A pump's drive motor slides to tension its belts and is then bolted down from above. Nobody can hold a spanner underneath, so the bolts need something to screw into that moves with them.

Each pair of M8 bolts stands 125 mm apart. They pass a foot 11 mm thick and slots 9 mm wide in a 5 mm web, and travel 57 mm across the rail. Under the web is a channel 90 mm wide inside and 35 mm deep; the middle of the travel lies up to 7.5 mm off its centre line, and its open end lies 17 mm beyond one bolt.

The belts pull on the motor with about 450 N, and the joint must not creep. There are two pairs in each pump, so we need 1,200 a year.

One bar with both threads cannot turn when the bolts are tightened, because each bolt stops it from following the other. That replaces the spanner.

It is mild steel flat bar, sawn to 150 mm, drilled and tapped M8 right through at 125 mm centres. No other machining is needed.

The width is 16 mm, which leaves 4 mm of steel at each side of the thread. The bar lies across the 9 mm slots, so its full width bears on the web, for 12.5 - 4.5 = 8 mm beyond each slot and all the way between the two. At the worst end of travel it reaches 7.5 + 28.5 + 8 = 44 mm from the channel's centre line, 1 mm short of the flange.

At 10 mm thick it gives a thread 1.25 diameters long. That is more than the 6.8 mm of a standard M8 nut, which suits the softer steel. The ends reach 12.5 mm past the bolts and stay within the rail.

The part in build123d (millimetres):

```python
"""Motor nut bar."""

from build123d import *

MOTOR_B = 125
NUT_BAR_W, NUT_BAR_T, NUT_BAR_L = 16, 10, 150
UP, UNDER = (Align.CENTER, Align.CENTER, Align.MIN), (Align.CENTER, Align.CENTER, Align.MAX)


def drill(plane, places, d, depth):
    """Holes into the face at plane; a negative depth goes in from underneath."""
    with Locations(plane), Locations(*places):
        Cylinder(d / 2, abs(depth), align=UNDER if depth > 0 else UP, mode=Mode.SUBTRACT)


NUT_BAR_HOLES = [(s * MOTOR_B / 2, 0) for s in (-1, 1)]

with BuildPart() as bar:
    Box(NUT_BAR_L, NUT_BAR_W, NUT_BAR_T, align=UNDER)
    drill(Plane.XY, NUT_BAR_HOLES, 8, NUT_BAR_T)

result = bar.part
```
